A spring-applied holding brake needs its fixed friction face. The datum is that face, on the shaft's axis.

A lining ring, 31.2 mm inside and 38.6 outside, is pressed on it with 162 N and puts up to 1.13 N m into it. Three posts, 5 mm across, carry the part from the same side at 22.2 mm radius, at 30, 150 and 270 degrees. M2.5 screws pass on through them, with heads 2.1 mm high on the far side. A rotating hub, 28 mm across at most, stands in the middle. Two 1 mm wires pass at 90 degrees, 24.2 mm from the axis and 3 mm apart.

The bore round it all is 52.5 mm. Other parts begin 6.3 mm beyond the friction face; the screw heads must fit in that space too. The brake's gap is only 0.12 mm, so flatness matters. Yearly need: 30,000.

This is a flat ring with holes, so it is stamped from 2 mm DC01. Stamping leaves it neither flat nor smooth enough for a 0.12 mm gap, so both faces are then ground, down to 1.8 mm. With the screw heads that takes 3.9 of the 6.3 mm available.

The 30 mm bore clears the hub by 1 mm all round and still lies inside the lining's inner edge, so the whole ring rubs on steel. The outside is 51.2 mm, which drops freely into the housing and leaves 2 mm of metal outside the 2.7 mm screw holes.

A notch 5 mm wide lets the wires by. It stops at 21.7 mm radius, 2.4 mm outside the lining, so it does not break the friction face. Its mouth is rounded by 0.8 mm.

The model, in OpenSCAD:

```openscad
// Brake plate. z = 0 is the face under the screw heads; the friction face is on top, at z = 1.8.

$fn = 96;

BRAKE_PLATE = [30, 51.2, 1.8];  // bore, outside, thickness
POLE_R = 22.2;  // springs and screws stand in the outer pole
SPACER = 2.7;  // diameter
SPACER_ANGLE = 30;
LEAD_SLOT = 5;
LEAD_Y = 24.2;

bore = BRAKE_PLATE[0];
outside = BRAKE_PLATE[1];
thick = BRAKE_PLATE[2];
notch_fillet = 0.8;

module around(radius, count, first) {
    for (k = [0 : count - 1])
        rotate(first + 360 / count * k)
            translate([radius, 0])
                children();
}

module lead_notch() {
    hull()
        for (y = [LEAD_Y, LEAD_Y + LEAD_SLOT])
            translate([0, y])
                circle(d = LEAD_SLOT);
}

module flat() {
    difference() {
        offset(r = notch_fillet)
            offset(delta = -notch_fillet)
                difference() {
                    circle(d = outside, $fn = 192);
                    lead_notch();
                }
        circle(d = bore, $fn = 192);
        around(POLE_R, 3, SPACER_ANGLE)
            circle(d = SPACER);
    }
}

linear_extrude(height = thick)
    flat();
```
